- Closes the right side of a bench instrument and helps to keep spills from its deck out of it.
- Datum: x from the instrument's middle, y back from the foot of its front, z up from the bench, in mm.
- Pan, front cover and rear panel end at x 218.5. They hold M3 threads at y/z 40/37, 40/161, 130/37, 300/37, 381/50 and 381/160.
- The front cover leans back from y 0, z 23.5 to y 28, z 182; its top lip runs back to y 60.3.
- Behind that lies the deck: underside z 178.6, edge x 220, y 61 to 390. M4 screws come down through it at x 208.5, y 110, 235 and 360.
- A foam seal, 2 thick, must be squeezed to 1.3 under the deck's edge.
- Inner walls leave the corner beyond x 199.5 and above z 173.7 free.
- A turntable, 434 across, turns about x 135, y 290, with its rim 5.6 above the deck. It lifts off by hand once its knob is undone.
- Dilute acids, alkalis and brine drip down the outside.
- It must come off sideways for service. 150 a year.

The deck's edge needs something firm beneath it to squeeze the seal, so the panel is both wall and ledge. I cut it from 1.52 mm steel, fold it once and powder-coat it against the drips.

The wall's front edge follows the cover's lean and rises to z 182, flush with the lip. Behind y 60.3 it stops lower, and from y 62 back it folds inward as a ledge 20 mm wide. Between the two the fold leaves a slot 1.7 mm wide and 3 mm high, just where the deck's front corner drips; open, it would let the drips inside. I have it filled with silicone sealant once the panel is coated and the foam is on. The foam starts at y 61, so a filling flush with the ledge's top would still leave a way in beside the lip, 0.7 mm wide and 1.3 mm high. The sealant therefore joins lip and foam, stands 2 mm above the ledge like the foam, and cures before the panel goes under the deck. The ledge's top is at z 177.3, which is 1.3 below the deck. Its flat part runs from x 200 to 217, so the deck screws at 208.5 pass through its middle. Foam alone wouldn't stop them at 1.3: tightened, they would bend the ledge up and flatten the foam round them. So each screw passes through a stainless spacer ring let into the foam, 1.3 mm thick, 9 across and 4.5 in bore. I ask the seal's designer for 9 mm holes to take the rings, which leaves 4 mm of foam on either side.

The three ledge holes are 5.4 mm, for self-clinching M4 nuts, because 1.5 mm sheet is too thin for a good thread. Six 3.4 mm holes take the M3 screws. The turntable covers the three deck screws, so it is lifted off first. With all nine screws out, the panel slides away to the right from under the deck.

The model, in CadQuery:

```python
"""Right side panel."""

import math
import cadquery as cq

SHEET = 1.52
DECK_T = 3.42
CLEAR = {3: 3.4, 4: 4.5}
CLINCH = {3: (4.2, 6.3, 1.5), 4: (5.4, 7.9, 2), 6: (8.7, 11, 4)}  # self-clinching nuts: shank, body, height
WIDTH, DEPTH, TOP = 440, 391, 182
FOOT_H = 25
UNDER_DECK = TOP - DECK_T
SKIRT = FOOT_H - SHEET
LEAN = 10
DECK_FRONT = 61
BROW = (TOP - SKIRT) * math.tan(math.radians(LEAN))  # how far the top of the front lies back
DECK_GAP = 0.7
SIDE_SEAL_GAP = 1.3  # the foam as squeezed, and the thickness of the spacer rings in it
LEDGE_W = 20
LEDGE_Z, LEDGE_FRONT, LEDGE_SCREW_X, LEDGE_SCREW_Y = UNDER_DECK - SIDE_SEAL_GAP, DECK_FRONT + 1, WIDTH / 2 - 11.5, (110, 235, 360)
EAR_HOLES = [(40, 37), (40, 161)]
SIDE_HOLES = [*EAR_HOLES, (130, 37), (300, 37), (DEPTH - 10, 50), (DEPTH - 10, 160)]


def make_side_panel():
    """The left one: it stands flush with the front cover's lip, and behind that folds in under the deck."""
    lip, wall, bend = DECK_FRONT - DECK_GAP, -WIDTH / 2, LEDGE_Z - 2 * SHEET
    panel = (
        cq.Workplane("YZ", origin=(wall, 0, 0))
        .polyline([(0, SKIRT), (DEPTH, SKIRT), (DEPTH, bend), (lip, bend), (lip, TOP), (BROW, TOP)])
        .close()
        .extrude(SHEET)
        .edges("|X")
        .filter(lambda e: e.Center().y < lip - 1 or e.Center().z < FOOT_H)
        .fillet(2 * SHEET)
    )
    ledge = (
        cq.Workplane("XZ", origin=(0, LEDGE_FRONT, 0))
        .moveTo(wall + LEDGE_W, LEDGE_Z)
        .lineTo(wall + 2 * SHEET, LEDGE_Z)
        .tangentArcPoint((wall, bend), relative=False)
        .lineTo(wall, bend - SHEET)
        .lineTo(wall + SHEET, bend - SHEET)
        .lineTo(wall + SHEET, bend)
        .tangentArcPoint((wall + 2 * SHEET, LEDGE_Z - SHEET), relative=False)
        .lineTo(wall + LEDGE_W, LEDGE_Z - SHEET)
        .close()
        .extrude(LEDGE_FRONT - DEPTH)
    )  # silicone sealant fills the slot between lip and ledge
    side_holes = (
        cq.Workplane("YZ", origin=(wall, 0, 0))
        .pushPoints(SIDE_HOLES)
        .circle(CLEAR[3] / 2)
        .extrude(SHEET)
    )
    nut_holes = (
        cq.Workplane("XY", origin=(0, 0, LEDGE_Z - SHEET))
        .pushPoints([(-LEDGE_SCREW_X, y) for y in LEDGE_SCREW_Y])
        .circle(CLINCH[4][0] / 2)
        .extrude(SHEET)
    )
    return panel.union(ledge).cut(side_holes).cut(nut_holes)


result = make_side_panel().mirror("YZ")
```
